- Holds the outer half of a ring finger in an exoskeleton and bends it at the middle joint.
- Datum: that joint's axis, along y; x out of the back, z to the fingertip.
- Finger: 13.6 mm thick, swelling to 16.5 (x) by 15.5 mm (y) between z 22.5 and 26.
- Inner sleeve: two round ears, radius 4.6 mm, outer faces 19.5 mm apart. Each has a 3.8 mm keyhole on the axis, with a way out 2.4 mm wide and 1.4 mm deep that lines up only when the finger is folded 85°. In use it bends 0 to 52°.
- Driving link: an M3 screw along y at (16.5, 4.8); the link runs beside y 6.9.
- Worst load: 22 N on the finger at z 16, with 33 N in the link.
- Indoor use, 20 a year.

The keyholes let the hinge go together without screws. Each side lug carries a 3.4 mm stud with flats 2 mm apart, reaching 1.3 mm into the ear. It enters only at 85° of fold and is caught throughout the 52° of use.

The sleeve is 20.5 x 19.5 mm outside with 1.8 mm walls, so the finger's swelling has 0.2 mm a side. The last 10.7 mm is a closed ring, which carries load both ways. Below it the palm side is open, so the finger can bend.

A cross boss 13.4 mm wide holds the link's screw in a reamed 3.05 mm hole and leaves the link 0.2 mm clear. A ramp and a wider blend lead its 33 N into the back wall.

It is filament-printed in PLA, standing on the end ring.

CAD program (FreeCAD, mm):

```python
"""Ring outer sleeve."""

import FreeCAD as App
import Part
from FreeCAD import Vector

GAP = 0.2  # between printed faces that slide
PIVOT_HOLE = 3.05
MID, BOSS, WIDTH, DEPTH, CORNER = 1.5, 18, 19.5, 20.5, 4.8
SLEEVE_WALL, SLEEVE_START, SLEEVE_L, END_RING, EAR_R, LUG_T = 1.8, 2.3, 32, 10.5, 4.6, 2.2
STUD_D = 3.4
STUD_FLATS = 2
STUD_L = 1.3
LINK_T = 3
WIDE_T = 4
WIDE_Y = WIDE_T - LINK_T / 2
BOSS_Y = WIDE_Y + GAP + WIDE_T

half, back = WIDTH / 2, DEPTH / 2
boss = Vector(BOSS - MID, 0, 4.8)


def section(inset, z):
    """Sleeve section, moved in by inset, from z up to the sleeve's end."""
    block = Part.makeBox(DEPTH - 2 * inset, WIDTH - 2 * inset, SLEEVE_L - z, Vector(inset - back, inset - half, z))
    for s, r in ((1, CORNER), (-1, 8)):
        edges = [e for e in block.Edges if e.BoundBox.ZLength > 1 and s * e.CenterOfMass.x > back - inset - 0.01]
        block = block.makeFillet(r - inset, edges)
    return block


def prism(corners, path):
    return Part.Face(Part.makePolygon(corners + corners[:1])).extrude(path)


def outline(w, *corners):
    """Solid with the given (x, z) corners, from -w to w in y."""
    return prism([Vector(x, -w, z) for x, z in corners], Vector(0, 2 * w, 0))


def edges_at(solid, x, z):
    return [e for e in solid.Edges if e.CenterOfMass.distanceToPoint(Vector(x, 0, z)) < 0.01]


def disc(d, w, centre=Vector(0, 0, 0)):
    """Cylinder along y, from w to -w."""
    return Part.makeCylinder(d / 2, 2 * w, centre + Vector(0, w, 0), Vector(0, -1, 0))


sleeve = section(0, SLEEVE_START)
sleeve = sleeve.makeFillet(0.7, [e for e in sleeve.Edges if e.CenterOfMass.z > SLEEVE_L - 0.01])

# blend under the cross boss, cut flat at the start of the sleeve
panels = []
for x, w, top in ((back - 3, min(half - 0.8, BOSS_Y + 2.5), 14.5), (back + 1.5, BOSS_Y - 0.1, 9.5)):
    panels.append(Part.makePolygon([Vector(x, -w, 0), Vector(x, w, 0), Vector(x, w, top), Vector(x, -w, top), Vector(x, -w, 0)]))
blend = Part.makeLoft(panels, True)
blend = blend.common(Part.makeBox(back, WIDTH, SLEEVE_L, Vector(5, -half, SLEEVE_START)))
sleeve = sleeve.fuse(blend).removeSplitter()

sleeve = sleeve.cut(section(SLEEVE_WALL, 0))
end = max(sleeve.Faces, key=lambda face: face.CenterOfMass.z)
inner = [w for w in end.Wires if not w.isSame(end.OuterWire)][0]
sleeve = sleeve.makeFillet(0.3, inner.Edges)

# open on the palm side below the end ring
opening = outline(half, (-15, 0), (-2, 0), (-2, SLEEVE_L - END_RING - 2.5), (-7, SLEEVE_L - END_RING - GAP), (-15, SLEEVE_L - END_RING - GAP))
opening = opening.makeFillet(5, edges_at(opening, -2, SLEEVE_L - END_RING - 2.5))
sleeve = sleeve.cut(opening)

# side lugs
lug = Part.makeBox(7.6, LUG_T + GAP, 11, Vector(-3.8, half, -3))
lug = lug.makeFillet(2.8, [e for e in lug.Edges if e.BoundBox.YLength > 1])
lug = lug.makeFillet(1.2, [e for e in lug.Edges if e.CenterOfMass.y > half + LUG_T + GAP - 0.01])
# each runs out into the wall
lug = lug.cut(prism([Vector(-5, half, 8.5), Vector(-5, half + 3, 8.5), Vector(-5, half + 3, 4)], Vector(10, 0, 0)))
sleeve = sleeve.multiFuse([lug, lug.mirror(Vector(0, 0, 0), Vector(0, 1, 0))]).removeSplitter()

# room for the ears between the lugs
sleeve = sleeve.cut(disc(2 * EAR_R + 3 * GAP, half + GAP))
sleeve = sleeve.cut(Part.makeBox(10, 2 * (half + GAP), 5 + SLEEVE_START, Vector(-5, -half - GAP, -5)))

# hinge stud
stud = Part.makeCylinder(STUD_D / 2, STUD_L + GAP, Vector(0, half + GAP, 0), Vector(0, -1, 0))
stud = stud.common(Part.makeBox(STUD_FLATS, 4, 2 * STUD_D, Vector(-STUD_FLATS / 2, half - 3, -STUD_D)))
sleeve = sleeve.multiFuse([stud, stud.mirror(Vector(0, 0, 0), Vector(0, 1, 0))])

# cross boss
ramp = outline(BOSS_Y, (back - 1.6, SLEEVE_START), (boss.x, SLEEVE_START), (boss.x, boss.z + 3), (back + 2.5, 9), (back, 12), (back - 1.6, 13.5))
ramp = ramp.makeFillet(3, edges_at(ramp, back + 2.5, 9))
ramp = ramp.fuse(disc(6.4, BOSS_Y, boss)).removeSplitter()
ramp = ramp.cut(disc(PIVOT_HOLE, BOSS_Y, boss))

result = sleeve.fuse(ramp).removeSplitter()
Part.show(result)
```
